Under a robot's wrist, one plate holds the roll motor, a zero switch and a camera head to the roll housing.

Datum: roll axis at the plate's underside; x right, y rear, z up, mm.
- Housing above: 50 wide, rounded front, rear face at y 35; M4 threads at (±18,27). The spindle's lower bearing, 42 across, ends flush with its underside; the plate holds the outer ring in.
- Spindle through the plate: 33.5 diameter.
- Motor above, shaft at (44,0): boss 13, M4 threads at (31,±15) and (79,±15).
- Roll gear turns 3 below the underside, radius 34.
- Hall switch: smooth barrel 4, at (-19.8,-19.8), glued.
- Camera head below: two M3 screws from underneath at (92,-12) and (112,-12). Its body rises past the plate in front, from x 72 to 128, with its rear face at y -22.
- Another gear, fixed to the housing, begins at y 37.
- Roll torque 15 N m at peak, at a gear of 33 pitch radius.
- Dust and showers; two needed a year.

Everything here lies in one plane, so a flat laser-cut plate does it, in 4 mm 6061-T6.

The gear below leaves 3 mm, so no head may stand out. All six M4 screws are countersunk from underneath; their heads are 2.5 mm deep and fit within the 4 mm. The same thickness gives the camera head's M3 screws eight turns of thread, without nuts.

The outline follows the housing at the left, runs under the motor and narrows to a tongue that ends at x 120, beyond the second camera screw. Its front edge there, at y -21, clears the camera head's body by 1 mm. A 12 mm wide ear carries the switch in a 4.1 mm hole, which leaves room for glue.

The spindle gets a 38 mm hole, 2.25 mm clear all round, which still laps the bearing's outer ring by 2 mm. The motor's boss gets a close 13.1 mm hole. At 15 N m the gear pushes with 455 N along its pitch circle and, with 20° teeth, 165 N outward. Together they put about 770 N on the more loaded housing screw; an M4 of class 8.8 shears at about 3700 N.

CAD program (build123d, mm):

```python
"""Roll plate."""

import math
from build123d import *

Z = Vector(0, 0, 1)


def sin(degrees):
    return math.sin(math.radians(degrees))


def cos(degrees):
    return math.cos(math.radians(degrees))


def circle_of(d, count, first=0):
    return [(d / 2 * cos(first + k * 360 / count), d / 2 * sin(first + k * 360 / count)) for k in range(count)]


def corners_of(length, width, x=0, y=0):
    return [(x + a * length / 2, y + b * width / 2) for a, b in ((1, 1), (-1, 1), (-1, -1), (1, -1))]


PITCH = {2: 0.4, 2.5: 0.45, 3: 0.5, 4: 0.7, 5: 0.8, 6: 1, 8: 1.25}  # ISO metric coarse
CLEAR = {2: 2.4, 2.5: 2.9, 3: 3.4, 4: 4.5, 5: 5.5, 6: 6.6, 8: 9}  # ISO 273 medium
SUNK_HEAD = 2.24  # ISO 10642, in diameters
HOME_D = 4
GLUE_GAP = 0.1
MODULE = 1
PINION_TEETH = 22
GEAR_TEETH = 66
WRIST_CENTRES = (PINION_TEETH + GEAR_TEETH) * MODULE / 2
WRIST_MOTOR_HOLES = corners_of(48, 30, -11)
WRIST_PLATE_T = 4
HOUSING_R = 25
HOUSING_BACK = 35
HOUSING_BOLTS = [(-18, 27), (18, 27)]
ROLL_HOME = circle_of(56, 1, 225)[0]
THERMAL_SCREWS = [(92, -12), (112, -12)]


def rounded(corners):
    """A flat face through corners (x, y) or (x, y, radius)."""
    points, edges, marks = [Vector(c[0], c[1]) for c in corners], [], []
    for k, c in enumerate(corners):
        p, r = points[k], c[2] if len(c) > 2 else 0
        a, b = (points[k - 1] - p).normalized(), (points[(k + 1) % len(points)] - p).normalized()
        half = math.acos(max(-1, min(1, a.dot(b)))) / 2
        marks.append((p + a * (r / math.tan(half)), p + (a + b).normalized() * (r / math.sin(half) - r), p + b * (r / math.tan(half))) if r else (p, None, p))
    for (start, middle, end), following in zip(marks, marks[1:] + marks[:1]):
        if middle is not None:
            edges.append(Edge.make_three_point_arc(start, middle, end))
        if (following[0] - end).length > 1e-6:
            edges.append(Edge.make_line(end, following[0]))
    return Face(Wire(edges))


def slab(corners, z, thickness, mode=Mode.ADD, plane=Plane.XY):
    """Extrudes an outline from height z above a plane."""
    face = corners if isinstance(corners, Face) else rounded(corners)
    extrude(plane.offset(z) * face, amount=thickness, dir=plane.z_dir, mode=mode)


def slot(width, a, b):
    """The face of a round-ended slot between two centres."""
    along = (Vector(*b) - Vector(*a)).normalized() * (width / 2)
    across = Vector(-along.Y, along.X)
    ends = [Vector(*a) - along + across, Vector(*a) - along - across, Vector(*b) + along - across, Vector(*b) + along + across]
    return Face(Wire([Edge.make_three_point_arc(ends[0] + along, Vector(*a) - along, ends[1] + along), Edge.make_line(ends[1] + along, ends[2] - along),
                      Edge.make_three_point_arc(ends[2] - along, Vector(*b) + along, ends[3] - along), Edge.make_line(ends[3] - along, ends[0] + along)]))


def spun(points, origin=(0, 0, 0), axis=Z):
    """The solid of an outline of (diameter, height) turned about an axis."""
    solid = Solid.revolve(Face(Wire.make_polygon([(d / 2, 0, z) for d, z in points])), 360, Axis.Z)
    return solid.moved(Location(Plane(origin, z_dir=axis)) if axis != Z else Location(origin))


def note(part, kind, **sizes):
    """Keeps a feature's sizes with the piece, as a drawing's hole table does."""
    part.__dict__.setdefault("table", []).append(dict(kind=kind, **sizes))


def done(part):
    piece = part.part
    piece.table = getattr(part, "table", [])
    return piece


def at(points, z):
    return [Vector(p[0], p[1], z) for p in points]


def holes(part, points, way, d, depth, blind=False, sink=0, recess=None, tap=0, ream=False):
    """Holes from points along way. sink: a countersink's diameter; recess: a counterbore's diameter and depth."""
    core = round(tap - PITCH[tap], 2) if tap else d
    drilled = depth + (3 * PITCH[tap] if tap and blind else 0)
    mouth = [(sink, 0), (d, (sink - d) / 2)] if sink else [(recess[0], 0), recess, (d, recess[1])] if recess else [(d, 0)]
    floor = [(d, depth), *([(core, depth), (core, drilled)] if drilled > depth else []), (0, drilled + blind * core / 2 * math.tan(math.radians(20)))]
    add([spun([(0, 0), *mouth, *floor], Vector(p), way) for p in points], mode=Mode.SUBTRACT)
    note(part, "holes", points=[Vector(p) for p in points], way=way, d=d, core=core, depth=depth, drilled=drilled, blind=blind, sink=sink, recess=recess, tap=tap, ream=ream)


def tapped(part, points, way, m, depth, blind=True):
    holes(part, points, way, m, depth, blind, tap=m)


def countersunk(part, points, way, m, depth):
    holes(part, points, way, CLEAR[m], depth, sink=round(SUNK_HEAD * m, 2))


MOTOR_BED = [(WRIST_CENTRES - x, y) for x, y in WRIST_MOTOR_HOLES]  # a wrist motor's holes, from its joint's axis


def home_ear(plate, place):
    slab(slot(12, (0, 0), place), 0, WRIST_PLATE_T)
    holes(plate, at([place], 0), Z, HOME_D + GLUE_GAP, WRIST_PLATE_T)


with BuildPart() as plate:
    slab([(-HOUSING_R, -HOUSING_R, HOUSING_R - 0.5), (30, -HOUSING_R, 20), (42, -21, 20), (120, -21, 4), (120, 0, 4), (86, 22, 6), (36, 22, 8), (HOUSING_R, HOUSING_BACK, 3), (-HOUSING_R, HOUSING_BACK, 3)], 0, WRIST_PLATE_T)
    home_ear(plate, ROLL_HOME)
    holes(plate, [(0, 0, 0)], Z, 38, WRIST_PLATE_T)
    holes(plate, [(WRIST_CENTRES, 0, 0)], Z, 13.1, WRIST_PLATE_T)
    countersunk(plate, at(HOUSING_BOLTS + MOTOR_BED, 0), Z, 4, WRIST_PLATE_T)
    tapped(plate, at(THERMAL_SCREWS, 0), Z, 3, WRIST_PLATE_T, False)

result = done(plate)
```
